Under a serving robot, a 7.94 mm steel anti-roll bar joins two sprung wheels and turns in two bearings on the base plate; this part is the lower half of such a bearing. Measured from the plate's top, right under the bar, the bar's axis lies at 34 mm, and a cap with a downward-open 8.2 mm slot comes down to 29.9 mm; two M5 screws, 11 mm either side of the bar, run through the cap into threads in the plate, the bar starts to bend 8 mm outboard, and another plate begins 20 mm behind. With one wheel fully up and the other fully down the bar presses up or down with about 310 N, it turns 5° each way, floor water reaches it and nobody will grease it; 800 are needed a year.

The block has to hold the bar at its height and let it turn dry and wet for years. Acetal does that against steel without grease, and hardly swells in water.

The cap already encloses the bar's top and sides, so the block's upper face can stay flat. That leaves no bore to machine: a length of 12 × 35 mm bar is sawn to 29.9 mm and drilled in a jig.

The 12 mm width ends 6 mm outboard, short of the bend at 8 mm, and leaves 3.25 mm of wall beside each 5.5 mm hole. The 35 mm length reaches 17.5 mm back, clear of the plate at 20 mm.

The body is hardly loaded: 310 N on the section left beside the holes, 12 × 35 − 2 × 24 = 372 mm², is 0.8 MPa. Right under the bar, where a round meets a flat, the pressure peaks near 80 MPa at that extreme, so the acetal will bed in slightly there. An upward pull goes through the cap into the screws, and the block only keeps the distance.

The model, in OpenSCAD:

```openscad
// Roll bar block.

$fn = 96;

bottom_t = 6;
clear_m5 = 5.5;  // clearance hole, ISO 273 medium
bottom_z = 70;
base_z = bottom_z + bottom_t;
roll_bar_z = 110;
roll_block = [12, 35];
roll_slot = 8.2;
roll_screw_pitch = 22;
roll_cap_z = roll_bar_z - roll_slot / 2;
roll_block_holes = [for (s = [1, -1]) [0, s * roll_screw_pitch / 2]];

eps = 0.01;

module block() {
    height = roll_cap_z - base_z;

    difference() {
        translate([-roll_block[0] / 2, -roll_block[1] / 2, 0])
            cube([roll_block[0], roll_block[1], height]);

        for (p = roll_block_holes)
            translate([p[0], p[1], -eps])
                cylinder(d = clear_m5, h = height + 2 * eps);
    }
}

block();
```
